- A fixed drum round a robot's shoulder motor. A ribbed cable hose lies on it and winds on and off as the arm swings.
- Datum: the motor's axis; z = 0 at the inner face of a round adapter, z toward the motor.
- Adapter: 204 diameter, z = 0 to 30. M5 threads in its rim at 30°, 150° and 270°, z = 15.
- At 90°, z = 15, an 8.5 hole in the rim must stay reachable with a hex key.
- The motor follows from z = 30. It is square, with rounded corners that reach 202 diameter.
- The hose occupies z = 42 to 88; its inner side runs at a radius of 105.5.
- Two ribs stand inside it, at 90° and 270°, from z = 35 to 95.
- The hose pulls lightly, under 100 N. 25 a year.

Between the motor's corners, at 101 mm radius, and the hose, at 105.5, there are little more than 4 mm. That rules out a turned or cast drum with a thick wall. I roll it from a strip of 3.04 mm DC01, with an inside radius of 102.25 and an outside of 105.3.

It is 95 mm long, so the hose lies on it with 7 mm to spare at the free end. Only the first 30 mm sit on the adapter; the rest stands free round the motor, which is why it takes the two ribs.

The ring covers 359°, leaving a slit of just under 2 mm. With that and 0.25 mm of play it slips over the adapter, and three M5 screws draw it on. Their heads sit at z = 15, well clear of the hose.

The fourth hole, 8.5 mm at 90°, lets the hex key through without taking the drum off. The strip is laser-cut, rolled and drilled, then powder-coated with its ribs.

The part in CadQuery (millimetres):

```python
"""Hose drum."""

import cadquery as cq

T3 = 3.04
CLEAR = {3: 3.4, 4: 4.5, 5: 5.5, 6: 6.6, 8: 9, 10: 11, 12: 13.5}  # ISO 273 medium
ADAPTER_D = 204
ADAPTER_T = 30
DRUM_L = 95
DRUM_ARC = 359
DRUM_SCREWS = (30, 150, 270)
DRUM_R = ADAPTER_D / 2 + 0.25
KEY_HOLE = 8.5


def rolled(r, t, height, arc):
    """Part of a ring about z, from +x on."""
    return (
        cq.Workplane("XZ")
        .moveTo(r, 0)
        .rect(t, height, centered=False)
        .revolve(arc, (0, 0, 0), (0, 1, 0))
    )


def drum_hole(d, angle):
    return (
        cq.Workplane("YZ", origin=(DRUM_R - T3, 0, ADAPTER_T / 2))
        .circle(d / 2)
        .extrude(2 * T3)
        .rotate((0, 0, 0), (0, 0, 1), angle)
    )


part = rolled(DRUM_R, T3, DRUM_L, DRUM_ARC)
for angle in DRUM_SCREWS:
    part = part.cut(drum_hole(CLEAR[5], angle))
part = part.cut(drum_hole(KEY_HOLE, 90))

result = part
```
